On a drone's antenna mast, this bracket holds a control antenna out to one side, clear of the mast and of all metal. In the mast's frame, x runs sideways from its centre line, y up it and z toward the nose. The mast offers a flat side at x = 10, from y = 148 to 165 and z = -10 to 8. An M3 bolt crosses it at y = 158, z = -6 and ends at x = 30, with a 4 mm high lock nut. The antenna is a rod 4 mm thick and 156 mm long in a soft sleeve, parallel to y at x = 45, z = -6, centred on y = 162, with a 7 mm thick boss 12 mm long at its middle. It weighs 4 g, shakes in flight and should come off by hand. We need 250 a year.

The bracket must not conduct, the load is a few grams and only 250 are made, so I print it in PA12.

A hub 15 mm deep, 17 mm along the mast and 8 mm thick lies against the mast's side. It ends at x = 25, which leaves 5 mm of bolt for the nut. One bolt holds it, so friction on that face keeps its angle.

Two clips grip the rod at y = 134 and 188, well clear of the boss. Two struts run to each clip from different depths in the hub and meet there, so they form a slim triangle that resists bending in its plane. They are 2.6 mm wide and 3.6 mm thick.

Each clip is 7 mm across and 7 mm long. Its 3.7 mm bore is 0.3 mm smaller than the rod, so it grips the soft sleeve and the rod does not slide. The 3.2 mm mouth faces outward, and the rod snaps in and out by hand.

The model, in OpenSCAD:

```openscad
// Dipole bracket.

$fn = 96;

M3_HOLE = 3.2;
BRACKET_BOLT_Y = 158;
MAST_BOLT_Z = -6;
DIPOLE_X = 45;
DIPOLE_D = 4;
DIPOLE_CLIPS = [134, 188];
BRACKET_HUB = [10, 25, 150, 167];
BRACKET_T = 8;
STRUT_W = 2.6;
CLIP_D = 7;
CLIP_L = 7;
CLIP_MOUTH = 3.2;
CLIP_BORE = DIPOLE_D - 0.3;  // it bites into the soft sleeve

x0 = BRACKET_HUB[0];
x1 = BRACKET_HUB[1];
y0 = BRACKET_HUB[2];
y1 = BRACKET_HUB[3];
eps = 0.01;

module hub() {
    translate([x0, y0, -BRACKET_T / 2])
        cube([x1 - x0, y1 - y0, BRACKET_T]);
}

module strut(from, to) {
    linear_extrude(height = STRUT_W + 1, center = true)
        hull()
            for (p = [from, to])
                translate(p) circle(d = STRUT_W);
}

module struts() {
    strut_y = [y0 + STRUT_W / 2, y1 - STRUT_W / 2];
    for (i = [0, 1], x = [x0 + STRUT_W, x1 - STRUT_W / 2])
        strut([x, strut_y[i]], [DIPOLE_X - CLIP_D / 2, DIPOLE_CLIPS[i]]);
}

module clip_body() {
    rotate([90, 0, 0])
        cylinder(d = CLIP_D, h = CLIP_L, center = true);
}

module clip_opening() {
    rotate([90, 0, 0])
        cylinder(d = CLIP_BORE, h = 2 * CLIP_L, center = true);
    translate([0, -CLIP_L / 2 - eps, -CLIP_MOUTH / 2])
        cube([CLIP_D, CLIP_L + 2 * eps, CLIP_MOUTH]);
}

module bolt_hole() {
    translate([x0 - eps, BRACKET_BOLT_Y, 0])
        rotate([0, 90, 0])
            cylinder(r = M3_HOLE / 2 + 0.1, h = x1 - x0 + 2 * eps);
}

translate([0, 0, MAST_BOLT_Z])
    difference() {
        union() {
            hub();
            struts();
            for (y = DIPOLE_CLIPS)
                translate([DIPOLE_X, y, 0]) clip_body();
        }
        for (y = DIPOLE_CLIPS)
            translate([DIPOLE_X, y, 0]) clip_opening();
        bolt_hole();
    }
```
